Beside each suction slot under a pool cleaner runs a strip that loosens dirt and keeps it near the slot. Design that strip.

Neighbours, from the pool's floor and the strip's middle:
- the tray's underside is 10 mm up, and its floor is 2.8 mm thick;
- three slots through it, each 10 × 2 mm, stand at −48, 0 and +48 mm;
- the suction slot is 130 mm long.

The strip must pass liner seams 3 mm high without scratching the liner, even though the body dips 0.5 mm at this place while it drives. It is pushed in by hand, stays in without screws, and can be replaced. It lives in chlorinated or salt water. The cleaner drives both ways. Number: 100,000 a year.

The edge, its notches and the tabs fit in one flat outline, so I cut it from 2 mm EPDM sheet, which stands pool water and is soft on a liner. The sheet's thickness fills the slots.

The strip is 130 mm long, like the suction slot. Its edge hangs 6 mm below the tray, 4 mm above the floor; with the body's dip 3.5 mm remain, more than the 3 mm seam. So it never touches a flat floor: it loosens only dirt that stands higher than this gap, and what lies lower is left to the water drawn in under the edge. Nine notches, 3 mm wide and 3.5 mm high, split the edge into short fingers that bend singly if one does catch.

Three tabs go up through the tray. Above its floor each spreads by 0.8 mm to either side, then tapers to 7 mm over a height of 4.5 mm. The taper leads the tab in, the rubber gives, and the shoulders hold it. The outline is the same seen from either face, so it can't be fitted the wrong way round.

CAD program (FreeCAD, mm):

```python
"""Scraper, drawn lying flat: x from its middle, y up from the pool's floor, z through the sheet."""

import FreeCAD as App
import Part
from FreeCAD import Vector

WALL = 2.8
SEAM = [(0, 83), (38, 82), (62, 79), (82, 75), (97, 69), (120, 57), (132, 50), (144, 47)]  # y, z of the joint round the cleaner's body, not a liner's seam; here and in BOWL, y runs along the cleaner's travel and z up from the pool's floor
SEAM_Z = SEAM[-1][1]
BOWL = [(134, 139, 10), (143.5, 147.5, 14.5), (150, 153.5, 22), (155.5, 158, 32.5), (160.5, 160.5, SEAM_Z)]  # half axes in x and y, z
TRAY_Z = BOWL[0][2]
FLOOR_Z = TRAY_Z + WALL
INLET_L = 130
SCRAPER_T = 2
SCRAPER_GAP = 4
SCRAPER_TOOTH = 3.5
SCRAPER_TABS = (-48, 0, 48)
TAB_W = 10


def scraper_outline():
    """x and height of a comb that clears the floor, with three arrow tabs."""
    low, half, points = SCRAPER_GAP, INLET_L / 2, []
    points.append((-half, low))
    for x in range(-52, 53, 13):
        points += [(x - 1.5, low), (x - 1.5, low + SCRAPER_TOOTH), (x + 1.5, low + SCRAPER_TOOTH), (x + 1.5, low)]
    points += [(half, low), (half, TRAY_Z)]
    for x in SCRAPER_TABS[::-1]:
        tab = [(TAB_W / 2, TRAY_Z), (TAB_W / 2, FLOOR_Z), (TAB_W / 2 + 0.8, FLOOR_Z), (TAB_W / 2 - 1.5, FLOOR_Z + 4.5)]
        points += [(x + u, z) for u, z in tab] + [(x - u, z) for u, z in tab[::-1]]
    return [*points, (-half, TRAY_Z)]


points = [Vector(x, y, 0) for x, y in scraper_outline()]
scraper = Part.Face(Part.makePolygon(points + points[:1])).extrude(Vector(0, 0, SCRAPER_T))

result = scraper
Part.show(result)
```
